A stiff nylon tube, 6 mm thick, runs along the side of the forearm and needs one hold that a technician can open without tools.

Datum is an M3 screw hole in the steel side plate, on the plate's outer face. The tube's centre is 13 mm above that face. It passes the hole 15 mm to the side and runs at 11° to the forearm's length, nearing the middle towards the wrist. The plate itself ends 13.5 mm from the hole, so the tube's centre lies just beyond its edge.

The screw also holds a guard. Its post, 8.4 mm across, comes down on your part and needs exactly 3.5 mm of material between itself and the plate.

The tube is pulled out and pressed back at each belt change, perhaps twice a year, and must not shake loose in between. We need 60 a year, in white.

The clip is a foot under the guard's post and a pair of spring jaws out where the tube passes. I print it in white ABS, standing on end, so that the jaws bend along the layers and don't split between them.

The foot is 3.5 mm thick and 8.4 mm wide, as the post asks, with a 3.4 mm hole.

The jaws hold the tube in a 6 mm bore over 12 mm of its length, turned to its 11°. Their mouth narrows to 5.4 mm, so each jaw gives way by 0.3 mm, and flares above to guide the tube in. Cut straight from the block they would be short and stiff. A 1 mm slit inside each one frees it for 9 mm, and the mouth's edge lies 1.3 mm higher, which makes the lever 10.3 mm. At 2.2 mm thick it then sees about 3 x 2,000 x 2.2 x 0.3 / (2 x 10.3²) = 19 MPa, which printed ABS should bear for a few openings a year.

The model, in OpenSCAD:

```openscad
/*
Lead clip. The guard's lower screw clamps its foot to the side plate, and the tube snaps between its two jaws.

x runs along the forearm towards the wrist, and z out of the plate. The datum hole is at x = 163, y = -16.5, and the plate's outer face at z = 39.04.
*/

$fn = 96;
eps = 0.01;

SHEET = 3.04;
CLEAR = 3.4;
BEAM_NEAR = 36;
GUARD_SCREW = [163, -16.5];
LEAD_TUBE = 6;
LEAD_Z = 52;
CLIP_ALONG = 0.62;
CLIP_LENGTH = 12;
CLIP_FOOT = 3.5;
CLIP_JAW = 2.2;
CLIP_BARB = 0.3;
LEAD_PATH = [[127, -39], [182, -28]];

r = LEAD_TUBE / 2;
floor_z = BEAM_NEAR + SHEET;
way = LEAD_PATH[1] - LEAD_PATH[0];
clip = LEAD_PATH[0] + way * CLIP_ALONG;
low = floor_z - LEAD_Z;
mouth = r - CLIP_BARB;

module slot(d, a, b) {
    hull()
        for (p = [a, b])
            translate(p) circle(d = d);
}

module oblong(w, h, r) {
    offset(r = r) square([w - 2 * r, h - 2 * r], center = true);
}

module jaws() {
    difference() {
        polygon([
            [-r - CLIP_JAW, low], [r + CLIP_JAW, low], [r + CLIP_JAW, 3.5], [r + 0.5, 3.5],
            [mouth, 1.8], [mouth, 0], [-mouth, 0], [-mouth, 1.8],
            [-r - 0.5, 3.5], [-r - CLIP_JAW, 3.5]
        ]);
        circle(r);
        for (x = [-r, r - 1])
            translate([x, -9]) square([1, 9]);
    }
}

difference() {
    union() {
        translate([0, 0, floor_z])
            linear_extrude(CLIP_FOOT)
                slot(8.4, GUARD_SCREW, clip);

        translate([clip.x, clip.y, LEAD_Z])
            rotate(atan2(way.y, way.x))
                intersection() {
                    rotate([90, 0, 90])
                        linear_extrude(2 * CLIP_LENGTH, center = true)
                            jaws();
                    linear_extrude(-2 * low, center = true)
                        oblong(CLIP_LENGTH, 2 * (r + CLIP_JAW), 1);
                }
    }
    translate([GUARD_SCREW.x, GUARD_SCREW.y, floor_z - eps])
        cylinder(d = CLEAR, h = CLIP_FOOT + 2 * eps);
}
```
